This plate closes a quadcopter's hub over four 20 mm square arms. From the hub's centre (x left, y aft), arms run at 45° from (0,±12), with M4 studs 78, 103 and 128 mm out. M4 posts stand below at (±30,−117) and (±30,−80), M3 posts at (±52,0), (±83.5,0) and (0,76); M3 standoffs rise at (±42,−30) and (±42,88).

A 1.2 mm skirt, broken at each arm, follows (90,86), (104,100), (69.5,134.5), (32,134.5), (24,124.5), mirrored both ways. It takes 2.9 mm screws at (±41,±128) and (±83.5,±70), and its 9x7 mm posts rise at x ±50 and y ±61, 1.9 mm inside its face. Mast feet, 3.2x7.8 mm, come down at (±27.4,−105.5). A central 64x80 mm board must lift out, and plugs at (±62,±28) be reached. Thin leads rise through the plate at (0,−104), (−13,−103), (14,−90) and (−12,108). Landings put 320 N on an arm, 441 mm out. We need 100 a year.

Everything this plate meets is a hole or an edge in one plane, so I laser-cut it from 1.5 mm 6061-T6 sheet. A change then costs only a new cutting file.

The outline stays 0.2 mm inside the skirt and runs out over each arm as an 18 mm tab. Stud holes are 4.5 mm, so the studs can pass all twelve at once. The standoffs are clinched into 4.2 mm holes, which gives thin sheet a real thread. The skirt's posts pass through notches 9.4 mm wide, open to the edge, and the mast's feet drop into slots with 0.5 mm of play.

The middle is cut out to 68 x 84 mm, which lets the board through with 2 mm all round. Four side windows reach the plugs, the middle ones at front and rear pass the leads, and further windows save weight. I leave metal between them along the arms and round the posts at the waist, where the landing load comes in.

CAD program (CadQuery, mm):

```python
"""Upper plate."""

from math import cos, radians, sin
import cadquery as cq

M3_CLEAR, M4_CLEAR = 3.4, 4.5
CLINCH_HOLE = 4.2
FIT = 0.2  # play a side on printed pieces
ARM = 20
ARM_OFFSET = 12  # the front pair crosses this far ahead of the centre, the rear pair as far behind
ARM_ANGLES = {"front left": -45, "rear left": 45, "rear right": 135, "front right": 225}
ARM_BOLTS = (78, 103, 128)
UPPER_PLATE = 1.5
NOTCH_Y, EAR_Y, WAIST_X, CORNER_R = 124.5, 134.5, 90, 5
OUTLINE = [(WAIST_X, 86), (104, 100), (69.5, EAR_Y), (32, EAR_Y), (24, NOTCH_Y)]  # one quarter
SKIRT_WALL = 1.2
POST_W, POST_DEPTH, POST_SET_BACK = 9, 7, 1.9  # posts that take the canopy's screws
END_POST_X, SIDE_POST_Y = 50, 61
END_BOSS_X, SIDE_BOSS_Y, BOSS_IN = 41, 70, 6.5  # the skirts' screws
END_WINDOWS = [((-20, 20), (-112, -80)), ((-30, 30), (80, 114))]
EAR_WINDOW = [(39, 97), (63, 97), (79, 113), (71, 120), (39, 120)]
SIDE_WINDOW = [(56, 6), (78, 6), (78, 50), (56, 38)]
WAIST_POSTS = [*[(side * x, 0) for side in (-1, 1) for x in (52, WAIST_X - BOSS_IN)], (0, 76)]  # they keep the plates from buckling between the arms in a landing
CANOPY_WALL = 1.25
MAST_Y, MAST_Z, MAST_SLOPE = -101, 30.6, 12  # the mast's seat
BRACE_Y = (-15, 12)
BRACE_X = 29
BRACE_T = 3.2
BRACE_TOE = (-7, -29)
BRACE_PLAY = 0.5
CARRIER_BOLTS = [(x, y) for y in (-117, -80) for x in (-30, 30)]


def polar(radius, angle, centre=(0, 0)):
    return (centre[0] + radius * cos(radians(angle)), centre[1] + radius * sin(radians(angle)))


BOARD = (64, 80)
BOARD_R = 4
DECK_SCREWS = [(x, y) for y in (-30, 88) for x in (-42, 42)]
SIDES = (-1, 1)


def quarters(x, y):
    return [(sx * x, sy * y) for sy in SIDES for sx in SIDES]


def mirrored(half):
    """A closed outline from its half at +x."""
    return [*half, *[(-x, y) for x, y in reversed(half) if x]]


def rounded(points, radius):
    """A polygon with round corners, as thick as the plate."""
    return cq.Workplane("XY").polyline(points).close().extrude(UPPER_PLATE).edges("|Z").fillet(radius)


def span(x, y):
    """The corners of a rectangle between two x and two y."""
    return [(x[0], y[0]), (x[1], y[0]), (x[1], y[1]), (x[0], y[1])]


def on_arm(angle, reach):
    return polar(reach, angle, (0, ARM_OFFSET if sin(radians(angle)) > 0 else -ARM_OFFSET))


ARM_BOLT_AT = [on_arm(angle, s) for angle in ARM_ANGLES.values() for s in ARM_BOLTS]
SKIRT_SCREWS = [*quarters(END_BOSS_X, EAR_Y - BOSS_IN), *quarters(WAIST_X - BOSS_IN, SIDE_BOSS_Y)]
MAST_SEAT = cq.Plane(origin=(0, MAST_Y, MAST_Z), xDir=(1, 0, 0), normal=(0, *polar(1, 90 + MAST_SLOPE)))
BRACE_SEAT = cq.Plane(origin=MAST_SEAT.toWorldCoords((0, 0, -CANOPY_WALL)), xDir=MAST_SEAT.xDir, normal=MAST_SEAT.zDir)


def hub_outline():
    """Inside the skirt, but flush with its outer face over each arm, where the skirt is broken."""
    plan = rounded(mirrored([*[(x, -y) for x, y in reversed(OUTLINE)], *OUTLINE]), CORNER_R)
    hub = (
        plan.faces(">Z").wires().toPending()
        .offset2D(-(SKIRT_WALL + FIT))
        .extrude(-UPPER_PLATE, combine=False)
    )
    for angle in ARM_ANGLES.values():
        tab = (
            cq.Workplane("XY", origin=(*on_arm(angle, 130), 0))
            .transformed(rotate=(0, 0, angle))
            .rect(26, ARM - 2)
            .extrude(UPPER_PLATE)
        )
        hub = hub.union(plan.intersect(tab))
    for sy, end_window in zip(SIDES, END_WINDOWS):
        hub = hub.cut(rounded(span(*end_window), 5))
        for sx in SIDES:
            hub = hub.cut(rounded([(sx * x, sy * y) for x, y in EAR_WINDOW], 4))
    return hub


ankle = BRACE_SEAT.toWorldCoords((0, *BRACE_TOE)).y
shin = BRACE_SEAT.toWorldCoords((0, BRACE_Y[0], BRACE_TOE[1])).y

plate = hub_outline()
board_opening = (
    cq.Workplane("XY")
    .rect(BOARD[0] + 4, BOARD[1] + 4)
    .extrude(UPPER_PLATE)
    .edges("|Z")
    .fillet(BOARD_R + 1)
)
plate = plate.cut(board_opening)  # unplugged, the power board lifts out through it
for side in SIDES:  # lightening, the way to the controllers' plugs, and a slot for each foot of the mast's brace
    plate = plate.cut(rounded(span((-22, 22), (side * 50, side * 70)), 5))
    for end in SIDES:
        plate = plate.cut(rounded([(side * x, end * y) for x, y in SIDE_WINDOW], 5))
    plate = plate.cut(rounded(span((side * (BRACE_X - BRACE_T - BRACE_PLAY), side * (BRACE_X + BRACE_PLAY)), (shin - BRACE_PLAY, ankle + BRACE_PLAY)), 0.5))

post_depth, post_width = 2 * (POST_SET_BACK + POST_DEPTH + FIT), POST_W + 2 * FIT
for places, size in (
    (quarters(END_POST_X, EAR_Y), (post_width, post_depth)),
    (quarters(WAIST_X, SIDE_POST_Y), (post_depth, post_width)),
):
    notches = cq.Workplane("XY").pushPoints(places).rect(*size).extrude(UPPER_PLATE).edges("|Z").fillet(0.6)
    plate = plate.cut(notches)

for places, diameter in (
    (CARRIER_BOLTS, M4_CLEAR),
    (WAIST_POSTS, M3_CLEAR),
    (DECK_SCREWS, CLINCH_HOLE),
    (ARM_BOLT_AT, M4_CLEAR),
    (SKIRT_SCREWS, 3.2),
):
    plate = plate.cut(cq.Workplane("XY").pushPoints(places).circle(diameter / 2).extrude(UPPER_PLATE))

result = plate
```
